Please design the piece that closes the top of our 400 V bushings, between the seat washer and the first terminal nut. It passes the nut's clamping force down into the bushing and presses a rubber ring tight.

Heights are from the seat washer's top, which is flat to a diameter of 34; the washer is 38 across.
- Stem: 20 in diameter, M20 from 14 upward, ending at 110.
- Rubber ring round the stem: 19.6 x 26 x 4.5, its upper outer edge chamfered 1.2 at 45°. It must be pressed on both stem and washer, but not crushed.
- Above your part the stem takes three nuts 18 high, two washers 3 thick and a cable lug up to 20 thick.

Stay within the washer's 38, which sets the air gap to the next phase. The stem carries 361 A. The oil behind the ring reaches 35 kPa. The part stands in rain, from -25 to 40 °C. Quantity: 4,000 a year.

This is a spacer with a seal seat in its foot, turned from brass bar. Brass doesn't rust in the rain, and it isn't heated by the field of the 361 A inside it, as mild steel would be.

A 90° cone in the underside, 31 wide at the mouth, meets the ring's chamfer and pushes it inward and down at once. It squeezes the ring by about 0.8 mm. Then the rim outside the cone lands on the washer, and a harder pull on the nut can't crush the rubber. At a diameter of 33 this rim is 1 mm wide and still lies on the washer's 34 mm flat.

The height has to bring the nut onto the thread, which starts at 14, and still leave room for the lug. At 26 the nut sits 12 above the thread's start, and 110 - 26 - 60 = 24 mm remain for the lug. The bore is 20.5, and the top edge is rounded to 2.

The part in CadQuery (millimetres):

```python
"""LV cap."""

import cadquery as cq

LV_CAP_D = 33
LV_CAP_H = 26
LV_CAP_BORE = 20.5
LV_CAP_EDGE = 2
LV_CONE_D = 31

cap = (
    cq.Workplane("XY")
    .circle(LV_CAP_D / 2)
    .extrude(LV_CAP_H)
    .faces(">Z")
    .edges()
    .fillet(LV_CAP_EDGE)
    .faces("<Z")
    .workplane()
    .cskHole(LV_CAP_BORE, LV_CONE_D, 90)
)

result = cap
```
